This arm carries one motor of a quadcopter. From the craft's centre, the motor's axis is at (69, 89); the arm runs in at 54 degrees to x.

Two plates, 5 mm apart, clamp its root up to 83 mm from the motor, with M3 screws at (7.5, 19) and (25, 12.5). A cross-shaped key has faces at x = 4, y = 4 and y = 14; the next arm starts at x = 0. The electronics' M3 screw at (15.25, 15.25) stays when a broken arm is drawn out lengthwise.

The motor base, 23 mm across, has four M3 screws on a 16 mm circle, at 45 degrees to the arm; a 5.7 mm screw head hangs 1.2 mm below on the axis. Thrust of 15 N may lift the motor 1 mm; a bad landing gives 80 N. One part serves both sides. 2,000 a year.

Stiffness settles this arm. A bar 9.5 mm wide and 5 mm thick, 83 mm long, rises 0.4 mm under 15 N in 7075, against the 1 mm allowed. The 80 N landing gives 6,640 N mm / 40 mm³ = 166 MPa, a third of yield. Phenolic laminate would bend about seven times as far.

It is routed from 5 mm sheet, then tumbled and anodised. Every cut goes straight through, so an arm turned over is the opposite hand.

The root spreads to take both clamp screws and follows the key's faces with 0.1 mm of play, which stops it swinging. Round the electronics screw I cut a 3.6 mm slot, open at the inner end, so the arm slides out past it. Generous curves blend the root into the bar. At the motor the arm swells to 22.8 mm to back the base, with 3.2 mm screw holes and an 8 mm hole that clears the hanging head.

CAD program (build123d, mm):

```python
"""Arm."""

import math
from build123d import *

MOTOR_X, MOTOR_Y = 69, 89  # wide X, 225 across the diagonal
ARM_ANGLE = 54
ARM_T = 5
POST_Y = 12.5  # outer arm screw, at (POST_X, POST_Y)
POST_X = 25
STACK = 30.5  # standard flight stack pattern
ROOT_SCREW = (7.5, 19)  # inner arm screw
M3_CLEAR = 3.2
CORNERS = [(-1, -1), (-1, 1), (1, -1), (1, 1)]  # front left, front right, rear left, rear right
KEY_HALF = 4
KEY_Y = 14
KEY_PLAY = 0.1
ARM_W = 9.5
ARM_ROOT = [(21, 34, 40), (KEY_PLAY, 26.5, 0.5), (KEY_PLAY, KEY_Y + KEY_PLAY, 1), (KEY_HALF + KEY_PLAY, KEY_Y + KEY_PLAY, 1.6),
            (27, KEY_HALF + KEY_PLAY, 3), (32, 10, 4), (32, 29, 25)]  # rear right arm, in the craft's plan
ROOT_SLOT = 3.6  # open round the stack screw, so that an arm draws out and the boards stay
ARM_PAD = [(-19, ARM_W / 2, 12), (-8, 11.4, 5), (4.5, 11.4, 6), (17.5, 5.3, 3), (20.3, 1.4, 1.5)]  # half, about the motor
ARM_EYE = [(11, -3.6, 1.6), (18, 0, 1.6), (11, 3.6, 1.6)]
SHAFT_HOLE_D = 8  # room for the shaft's end screw
MOTOR_PCD = 16  # standard four M3 on a 16 circle


def outline(corners, plane=Plane.XY):
    """A face through corners (x, y) or (x, y, radius)."""
    turns = []
    for before, corner, after in zip(corners[-1:] + corners[:-1], corners, corners[1:] + corners[:1]):
        at = Vector(*corner[:2])
        a, b = ((Vector(*p[:2]) - at).normalized() for p in (before, after))
        half, r = math.radians(a.get_angle(b)) / 2, corner[2] if len(corner) > 2 else 0
        turns.append((at + a * r / math.tan(half), at + (a + b).normalized() * r * (1 / math.sin(half) - 1), at + b * r / math.tan(half)) if r else (at,))
    edges = []
    for turn, after in zip(turns, turns[1:] + turns[:1]):
        edges += [Edge.make_three_point_arc(*turn)] if len(turn) == 3 else []
        edges.append(Edge.make_line(turn[-1], after[0]))
    face = Face(Wire(edges))
    return plane * (face if face.normal_at().Z > 0 else -face)


def flipped(corners):
    return [(c[0], -c[1], *c[2:]) for c in corners[::-1]]


def square(x, y, centre=0):
    return [(centre + sx * x, sy * y) for sx, sy in CORNERS]


def on_arm(x, y, *radius):
    """A point of the craft's plan as the rear right arm has it: the motor at the origin, +x outward."""
    p = Vector(x - MOTOR_X, y - MOTOR_Y).rotate(Axis.Z, -ARM_ANGLE)
    return (p.X, p.Y, *radius)


STACK_HOLES = square(STACK / 2, STACK / 2)
ROOT_HOLES = square(*ROOT_SCREW)
POST_HOLES = square(POST_X, POST_Y)
MOTOR_HOLES = square(MOTOR_PCD / 8 ** 0.5, MOTOR_PCD / 8 ** 0.5)
ARM_HOLES = [on_arm(*p[-1]) for p in (ROOT_HOLES, POST_HOLES)]

root = [on_arm(*c) for c in ARM_ROOT]
root[0], root[-1] = (root[0][0], ARM_W / 2, root[0][2]), (root[-1][0], -ARM_W / 2, root[-1][2])
(u, v), half, angle = on_arm(*STACK_HOLES[-1]), ROOT_SLOT / 2, math.radians(ARM_ANGLE)
inset = STACK / 2 - KEY_HALF - KEY_PLAY
slot = [(u - (inset - half * math.sin(angle)) / math.cos(angle), v + half, 1.5), (u + half, v + half, 1.7), (u + half, v - half, 1.7), (u - (inset - half * math.cos(angle)) / math.sin(angle), v - half, 1)]
with BuildPart() as arm:
    extrude(outline(root[:4] + slot + root[4:] + flipped(ARM_PAD)[::-1] + ARM_PAD[::-1]), ARM_T)
    with Locations(*MOTOR_HOLES, *ARM_HOLES):
        Hole(M3_CLEAR / 2)
    Hole(SHAFT_HOLE_D / 2)
    extrude(outline(ARM_EYE), ARM_T, mode=Mode.SUBTRACT)

result = arm.part
```
